The lever that locks a drone's folding arm turns on this pin. The lever is a fork, 23 mm wide overall, with two cheeks of 6.3 mm. They straddle a fixed lug 10 mm wide. All three holes are 5 mm, and lever and lug are both anodised aluminium.

At full thrust the lever pulls across the pin with up to 880 N, the lug holding the middle and the cheeks the ends. The lever swings only 17°, by hand, a few times a day. The pin must never creep out in vibration, yet a workshop has to be able to draw it with simple hand tools to change a lever. It gets rained on. Six per aircraft make 600 a year.

Bending decides the material. Each cheek takes 440 N, and the pin's middle sees about 440 × (8.35 − 2.5) = 2,570 N mm. On a 4.96 mm pin that is some 215 MPa, so I use 42CrMo4 alloy steel. Shear is only 440/19.3 = 23 MPa.

The diameter leaves 0.04 mm of play in the holes, so the pin slides in by hand. An 8 mm head, 1.2 mm thick, stops it on one side. On the other, a groove 4 mm in diameter and 0.75 mm wide takes an E-clip, which pliers or a screwdriver remove. The groove starts 0.1 mm beyond the 23 mm fork, so the clip never pinches the lever. A short taper at the tip finds the holes.

It is turned, grooved and parted from bar, its head is faced, and it is nickel-plated against rain.

CAD program (build123d, mm):

```python
"""Lever pin."""

from build123d import *

PIN_PLAY = 0.04
PIN_GROOVE = (4, 0.75)
DOWEL_D, DOWEL_HEAD = 5, (8, 1.2)  # the hole for the pin; the diameter and thickness of its head
LEVER_W = 23


def turned(points):
    """A body of revolution about z, from (diameter, z) points."""
    return Solid.revolve(Face(Wire.make_polygon([(d / 2, 0, z) for d, z in points])), 360, Axis.Z)


def pin_profile(hole, grip, head, groove):
    """A headed pin from its tip to its top, with the groove for an E-clip."""
    d, start, end = hole - PIN_PLAY, grip + 0.1, grip + 0.1 + groove[1]
    return [(d - 0.8, end + 1.5), (d, end + 1.1), (d, end), (groove[0], end), (groove[0], start), (d, start), (d, 0), (head[0], 0), (head[0], -head[1])]


LEVER_PIN = pin_profile(DOWEL_D, LEVER_W, DOWEL_HEAD, PIN_GROOVE)
points = LEVER_PIN

with BuildPart() as pin:
    add(turned([(0, points[0][1]), *points, (0, points[-1][1])]))

result = pin.part
```
